Job: the lowest knob on a microscope stage's hanging control, which moves the slide sideways by 28.3 mm a turn.

Take the lower end of the fixed 8 mm post as datum. A 3.95 mm steel shaft comes out of it and ends 13 mm below. A spring washer, 4.3 x 9 mm, lies against the post's end; the knob must hold it squeezed to a 0.6 mm gap, which gives the drag. Another knob, 25 mm outside with a 17 mm bore, surrounds the post and ends 1 mm below the datum. The two turn independently, and users tell them apart by touch.

Nothing else below the datum is nearer than 15 mm to the axis, but stay within 22 mm below the datum: the base comes close when the stage is low. Torque is 20 N mm. The gap is set at assembly. Wiped with 70% ethanol; 2,000 a year.

The washer sits up inside the neighbouring knob, so this one needs a boss to reach it: 10 mm in diameter, well inside the 17 mm bore, with its face 0.6 mm below the post. The body's top stays 1.7 mm below the post, 0.7 mm clear of the other knob's rim.

The body is 21 mm in diameter, 2 mm a side smaller than the knob above, a step that a finger feels. At that size 20 N mm takes 1.9 N. It ends 15 mm below the post, 2 mm past the shaft's end and 7 mm inside the limit above the base.

A 4 mm bore slides on the shaft, and an M3 set screw 8 mm below the datum fixes it wherever the washer's gap is right. Aluminium 6061, turned and black anodised, gives that screw a durable thread.

CAD program (FreeCAD, mm):

```python
"""X knob. z points up; the post's lower end, the datum, is at z = 81."""

import FreeCAD as App
import Part
from FreeCAD import Vector

UP = Vector(0, 0, 1)
LEFT = Vector(-1, 0, 0)
WAVE_GAP = 0.6
POST_END = 81
X_KNOB_Z = 66
X_KNOB_TOP = 79.3


def turned(*outline, edge=0.25):
    """Revolves an outline of (diameter, z) about z, and breaks its square outside edges."""
    p = [Vector(d / 2, 0, z) for d, z in outline]
    sense, points = sum(a.cross(b).y for a, b in zip(p, p[1:] + p[:1])), []
    for a, b, c in zip(p[-1:] + p, p, p[1:] + p[:1]):
        u, v = (b - a).normalize(), (c - b).normalize()
        square = edge and b.x and u.cross(v).y * sense > 0 and abs(u.dot(v)) < 0.1 and min((b - a).Length, (c - b).Length) > 2.2 * edge
        points += [b - u * edge, b + v * edge] if square else [b]
    face = Part.Face(Part.makePolygon(points + points[:1]))
    return face.revolve(Vector(0, 0, 0), UP, 360)


knob = turned((4, X_KNOB_Z), (21, X_KNOB_Z), (21, X_KNOB_TOP), (10, X_KNOB_TOP), (10, POST_END - WAVE_GAP), (4, POST_END - WAVE_GAP), edge=0.4)
result = knob.cut(Part.makeCylinder(3 / 2, 12, Vector(0, 0, X_KNOB_Z + 7), LEFT))
Part.show(result)
```
